We need something to grip the end of a polyurethane seal strip, 12.7 wide and 1 thick, inside the end cap of a linear axis. The strip is pushed in lengthwise from outside, blind, and must pass freely while the grip is slack. Then an M2.5 set screw from above closes it.

The space is a window 20.1 wide, 3 high and 7 deep, with round ends. Measured from one end of its width, the strip's middle is at 12 and the set screw at 5.8, so the screw comes down over the strip's very edge. The strip lies 0.2 above the window's floor, and its leading end is skived from below, so that it rides up over a low edge. The slide drags the strip lightly to and fro. The part must stay in the window when no strip is there. Two per axis, 6,000 a year.

The screw would catch only the strip's edge, so the part has to carry its force sideways. A folded strip of spring steel does that: the fold lies at the window's end, the screw pushes on the upper leg, and a flat pad 6 mm long comes down on the seal strip.

It is 0.3 mm stainless 301, hard enough to spring open again and safe from rust. Shut, the leg leans by 10° and the pad lies flat, with 0.8 mm between the jaws, so each bites 0.1 mm into the strip. Folded to that shape, the clip would stay at 0.8 mm and let no strip in. So it is folded, and drawn, with the leg 7.5° higher: the free leg leans by only 2.5°, and the pad's tip stands 3.4 mm high. With the screw slack, the leg springs up until that tip meets the window's roof at 3 mm, and leaves just over 1.7 mm, enough for a 1 mm strip pushed in blind.

At 6 mm wide and 17.5 mm long it fits the window. It goes in with its leg pinched down by 0.4 mm, and the raised leg bears on the roof, so it stays put when empty. The free ends have 2.5 mm corner radii. For 6,000 a year the blank is laser cut, folded and tumbled; no stamping tool is needed.

CAD program (CadQuery, mm):

```python
"""Band clip. Drawn free, as it is folded. The set screw shuts it on the band's end: with the screw slack it springs open, and stays in the cap's window. Its origin lies under the fold."""

import math
import cadquery as cq

WINDOW_H = 3
BAND_T = 1
CLIP_T, CLIP_W, CLIP_BASE, CLIP_PAD, CLIP_R = 0.3, 6, 16, 6, 2.5
CLIP_GAP = WINDOW_H - 2 * CLIP_T
CLIP_LEAN, CLIP_BITE = 10, 0.1  # the set screw bends the upper leg down until its pad lies flat; each jaw bites so far into the band
CLIP_FREE = 7.5  # free, the leg stands so many degrees higher, and its tip bears on the window's roof; 0 draws the clip shut
CLIP_LEG = (CLIP_GAP - BAND_T + 2 * CLIP_BITE - (CLIP_GAP + CLIP_T) * (1 - math.cos(math.radians(CLIP_LEAN)))) / math.sin(math.radians(CLIP_LEAN))


def place(center, r, angle, along=0):
    """The point at radius r and angle about center, moved along the tangent there."""
    c, s = math.cos(math.radians(angle)), math.sin(math.radians(angle))
    return (center[0] + r * c - along * s, center[1] + r * s + along * c)


inner, outer = CLIP_GAP / 2, CLIP_GAP / 2 + CLIP_T
leg_angle = 90 + CLIP_LEAN - CLIP_FREE
pad_angle = 90 - CLIP_FREE
knee_mid = (leg_angle + pad_angle) / 2
fold_mid = (leg_angle - 90) / 2
fold = (0, outer)
knee = place(fold, inner + outer, leg_angle, CLIP_LEG)

clip = (
    cq.Workplane("YZ")
    .moveTo(-CLIP_BASE, 0)
    .lineTo(0, 0)
    .threePointArc(place(fold, outer, fold_mid), place(fold, outer, leg_angle))
    .lineTo(*place(knee, -inner, leg_angle))
    .threePointArc(place(knee, -inner, knee_mid), place(knee, -inner, pad_angle))
    .lineTo(*place(knee, -inner, pad_angle, CLIP_PAD))
    .lineTo(*place(knee, -outer, pad_angle, CLIP_PAD))
    .lineTo(*place(knee, -outer, pad_angle))
    .threePointArc(place(knee, -outer, knee_mid), place(knee, -outer, leg_angle))
    .lineTo(*place(fold, inner, leg_angle))
    .threePointArc(place(fold, inner, fold_mid), (0, CLIP_T))
    .lineTo(-CLIP_BASE, CLIP_T)
    .close()
    .extrude(CLIP_W / 2, both=True)
)
clip = (
    clip.edges()
    .filter(lambda e: abs(e.Length() - CLIP_T) < 1e-3 and e.Center().y < -CLIP_LEG - CLIP_PAD / 2)
    .fillet(CLIP_R)
)

result = clip
```
